The oil tank of a lubrication pump hangs under a flat 360 x 180 mm lid by six M5 screws, at x = 0 and ±172.5 mm and y = ±82.5 mm from the lid's centre, with a flat gasket between whose opening is 342 x 148 mm. Pump, pipes and float hang into it within 170 mm to each side (166 mm from 6 mm below the lid downward), 70 mm to front and back and 168 mm down; the pump draws down to 165 mm, and at least 6.5 L above that must be usable, with the level visible from the front. Sockets 20 mm across must pass beside it to bolts at x = ±186 mm, 28 and 150 mm below the lid, it must come off for washing and stand on a bench, and we need 3,000 a year for halls at 5 to 40 °C with coolant splashes.

A clear tank shows its level without a sight glass, so it is injection moulded in a clear polyamide (transparent PA12), with a 3.5 mm wall and 1.5° draft. Its walls are 352 mm across at the rim, which leaves 10 mm to the bolts' axes for the sockets.

PC would be cheaper and stiffer, but it does not meet the coolant splashes: water-mixed coolants carry amines, which crack PC under stress, and the plastic round the inserts stays stressed. Transparent PA12 withstands oil and coolant. Its lower stiffness is enough here, because the walls bear only the oil's own head, about 1.5 kPa at the floor.

The scale's low mark stands 6 mm above the pump's lowest draw. From there to the high mark is 146 mm: 340 x 160 x 146 mm = 7.9 L, before the pump and the recesses are taken off.

Six blind 6.4 mm holes take heat-set M5 inserts, because threads cut in the plastic would wear with each washing. The corner holes lie in outside flutes, clear of the oil. The two middle bosses stand on the ceilings of a front and a rear recess; without these they would be undercuts that lock the mould's core. The scale's grooves are 0.6 mm deep and lie across the mould's pull, so a slide in the front of the cavity must form them.

The mould fills through the middle of the floor. Four 6 mm feet keep that 0.6 mm gate pad off the bench.

The model, in build123d:

```python
"""Tank, in transparent PA12: coolant cracks PC. z = 0 is the bench under its feet; the lid's underside is at z = 192, 1.1 above the rim. x and y run from the lid's centre."""

from math import atan2, degrees, radians, tan
from build123d import *

CUT = Mode.SUBTRACT
DRAFT = 0.5
LID_Z = 192
TANK_SCREWS = [(x, y) for y in (-82.5, 82.5) for x in (-172.5, 0, 172.5)]
TANK_W, TANK_D, TANK_WALL, TANK_DRAFT, NOTCH = 352, 172, 3.5, 1.5, 6
GASKET_GAP = 1.1
INSERT_D = 6.4
INSERT_L = 12.7
RIM_Z = LID_Z - GASKET_GAP
FOOT_H, FOOT_PITCH, GATE_PAD, FLOOR_RING_AT = 6, (268, 138), 0.6, (-87, 0)
RECESS_TOP, BOSS_Z = 174, 172
RECESSES = [(0, 96, 84), (180, 30, 20)]  # turn about z, width at the floor and at the top
SCALE_X, SCALE_Z, SCALE_HALF, SCALE_GAP, SCALE_TICKS, LEVEL_MARKS = -119, (44, 168), (8, 21), 5.5, 12, (33, 179)
SCALE_R, SCALE_DEPTH = 1, 0.6


def lean(height, angle=DRAFT):
    return abs(height) * tan(radians(angle))


TANK_FRONT = Pos(0, lean(RIM_Z, TANK_DRAFT) - TANK_D / 2) * Rot(90 + TANK_DRAFT, 0, 0)


def turned(*profile, mode=Mode.ADD):
    with BuildPart() as feature:
        with BuildSketch(Plane.XZ):
            Polygon(*profile, align=None)
        revolve(axis=Axis.Z)
    add(feature.part, mode=mode)


def block(w, d, r, z0, z1, taper=0, mode=Mode.ADD):
    with BuildPart() as feature:
        with BuildSketch():
            RectangleRounded(w, d, r) if r else Rectangle(w, d)
        extrude(amount=abs(z1 - z0))
        if taper:
            draft(feature.faces().sort_by(Axis.Z)[1:-1], Plane.XY, taper)
    add(Pos(0, 0, z0) * Rot(180 * (z1 < z0), 0, 0) * feature.part, mode=mode)


def boss(d, z0, z1, taper=0, mode=Mode.ADD):
    turned((0, z0), (d / 2, z0), (d / 2 - lean(z1 - z0, taper), z1), (0, z1), mode=mode)


def bore(d, z0, z1, taper=0):
    boss(d, z0, z1, taper, CUT)


def tank_form(wall):
    """The tank's outside, or with a wall the room in it: fluted corners, a recess in front and behind."""
    with BuildPart() as form:
        w, d = TANK_W - 2 * wall, TANK_D - 2 * wall
        block(w, d, 0, RIM_Z, FOOT_H + wall, TANK_DRAFT)
        with GridLocations(w, d, 2, 2):
            block(2 * NOTCH, 2 * NOTCH, 0, RIM_Z, 0, -TANK_DRAFT, CUT)
        for turn, low, high in RECESSES:
            with BuildSketch(Plane(Rot(0, 0, turn) * TANK_FRONT)):
                x0, x1, top = low / 2 + wall, high / 2 + wall, RECESS_TOP + wall
                Polygon((-x0, 0), (x0, 0), (x1, top), (-x1, top), align=None)
            extrude(amount=NOTCH + wall, both=True, mode=CUT)
        upright = [edge for edge in form.edges() if abs((edge % 0).Z) > 0.9]
        hollow = [edge for edge in upright if edge.is_interior]
        fillet(hollow, 4.6 if wall else 2.2)
        fillet([form.edges().sort_by_distance(edge.center())[0] for edge in upright if edge not in hollow], 1.2 if wall else 3.6)
        fillet(form.faces().sort_by(Axis.Z)[0].edges(), 0.7 if wall else 2.5)
    return form.part


def level_scale():
    """Lines of the level scale on the tank's front: two sloping edges, the ticks, and the low and high marks."""
    (z0, z1), (low, high) = SCALE_Z, SCALE_HALF
    rows = [(low + (high - low) * k / (SCALE_TICKS - 1), z0 + (z1 - z0) * k / (SCALE_TICKS - 1)) for k in range(SCALE_TICKS)]
    half = [(rows[0], rows[-1])] + [((SCALE_GAP, z), (x - 0.7, z)) for x, z in rows + [(high, z) for z in LEVEL_MARKS]]
    return [[(SCALE_X + side * x, z) for x, z in line] for side in (-1, 1) for line in half]


def scale_groove(a, b):
    run = Vector(b) - Vector(a)
    with BuildPart() as groove:
        with BuildSketch():
            SlotCenterToCenter(run.length, 2 * SCALE_R)
            split(bisect_by=Plane.XZ)
        revolve(axis=Axis.X)
    return TANK_FRONT * Pos(Vector(a) + run / 2 + (0, 0, SCALE_R - SCALE_DEPTH)) * Rot(0, 0, degrees(atan2(run.Y, run.X))) * groove.part


with BuildPart() as tank:
    add(tank_form(0))
    with Locations(*[(x, y) for x, y in TANK_SCREWS if not x]):
        boss(11.5, RIM_Z, RECESS_TOP + 0.2, 1)
    with Locations(*[(x, y) for x, y in TANK_SCREWS if x]):
        boss(11.5, RIM_Z, BOSS_Z, 1)
    add(tank_form(TANK_WALL), mode=CUT)
    with Locations(*[(x, y) for x, y in TANK_SCREWS if not x]):
        boss(11, RECESS_TOP + 1, RIM_Z, DRAFT)
    with Locations(*TANK_SCREWS):
        bore(INSERT_D, RIM_Z, RIM_Z - INSERT_L - 1.5)
    with GridLocations(*FOOT_PITCH, 2, 2):
        boss(14, FOOT_H, 0, 2)
        bore(9, 0, FOOT_H, 2)
    boss(18, FOOT_H, FOOT_H - GATE_PAD, 45)
    with Locations(FLOOR_RING_AT):
        boss(21, FOOT_H, FOOT_H - GATE_PAD, 30)
        bore(13, FOOT_H - GATE_PAD, FOOT_H, 30)
    add([scale_groove(*line) for line in level_scale()], mode=CUT)

result = tank.part
```
